An air-operated diaphragm valve for acids needs its piston. Air lifts it, a spring shuts it, and it must show its position from outside.

- Datum: face of the valve block, z upward; positions are for the shut valve. Stroke 2.5.
- Cylinder: bore 36 from z 12 to 28; stem guide, bore 12, from z 4 to 12. The air port, 5 across, enters at z 15.
- Cap: its face at z 28 stops the piston. The spring, 24 outside and 18 inside, stands in its 25 mm pocket; above is an 8.5 hole, ending at z 50.
- Diaphragm: hub top at z 1, with an M6 stud up to z 13.
- O-rings: 32 × 2 in the bore, 9 × 1.5 in the guide.
- Air 5.5 bar; spring 190 N shut, 255 N open. Acid fumes.
- 560 a year.

PVDF resists the fumes, is stiff enough for a piston and turns well. Stem, piston and both seal grooves are cut in one chucking, because they run in two bores on one axis; the indicator pin follows in a second.

The piston's top is at z 25.5, which leaves the 2.5 stroke to the cap. It is 8 thick, so its underside at 17.5 just clears the air port. It runs with 0.2 of play in the bore, the stem with 0.1.

The groove floors are 32.7 and 9.6 across, which squeezes the rings by about 18 and 20%. The stem's ring sits at z 6.5 and stays inside the guide over the whole stroke.

An M6 thread 14 deep takes the diaphragm's stud. At the stem groove 1.8 mm of wall remains round it; 190 N gives 4.3 MPa there.

An 8 mm pin passes through the spring and stands 1 out of the cap when shut, 3.5 when open.

The part in OpenSCAD (millimetres):

```openscad
// Valve piston.

$fn = 96;

M6 = [6, 1];  // diameter, pitch
VALVE_STROKE = 2.5;
TONGUE_Z = [-5, 1];
HUB_TOP = TONGUE_Z[1];
STEM_THREAD = 14;
CYLINDER_H = 28;
CYLINDER_BORE = 36;
STEM_D = 12;
PISTON_T = 8;
STEM_RING_Z = 6.5;
INDICATOR_D = 8;
PISTON_TOP = CYLINDER_H - VALVE_STROKE;
CAP_H = 22;
GROOVE_W = 2.65;
GROOVE_GAP = 1.65;
CHAMFER = 0.5;
eps = 0.01;

// A cylinder from z0 to z1, with chamfers c0 at the bottom and c1 at the top.
module barrel(d, z0, z1, c0 = 0, c1 = 0) {
    translate([0, 0, z0])
        hull() {
            cylinder(h = z1 - z0, d1 = d - 2 * c0, d2 = d - 2 * c1);
            translate([0, 0, c0])
                cylinder(h = z1 - z0 - c0 - c1, d = d);
        }
}

// A ring from diameter d0 to d1, centred on z.
module groove(d0, d1, z, width) {
    translate([0, 0, z - width / 2])
        rotate_extrude()
            translate([d0 / 2, 0])
                square([(d1 - d0) / 2, width]);
}

// Blind thread going up from z, with the core hole two pitches deeper or a little more.
module tap(z, thread, depth) {
    translate([0, 0, z - eps]) {
        cylinder(h = depth + eps, d = thread[0]);
        cylinder(h = depth + ceil(2 * thread[1]) + eps, d = thread[0] - thread[1]);
    }
}

difference() {
    union() {
        barrel(CYLINDER_BORE - 0.2, PISTON_TOP - PISTON_T, PISTON_TOP, CHAMFER, CHAMFER);
        barrel(STEM_D - 0.1, HUB_TOP, PISTON_TOP, c0 = CHAMFER);
        // stands further out of the cap while the valve is open
        barrel(INDICATOR_D, PISTON_TOP - eps, CYLINDER_H + CAP_H + 1, c1 = CHAMFER);
    }
    groove(CYLINDER_BORE - 2 * GROOVE_GAP, CYLINDER_BORE, PISTON_TOP - PISTON_T / 2, GROOVE_W);
    groove(STEM_D - 2.4, STEM_D, STEM_RING_Z, 2);
    tap(HUB_TOP, M6, STEM_THREAD);
}
```
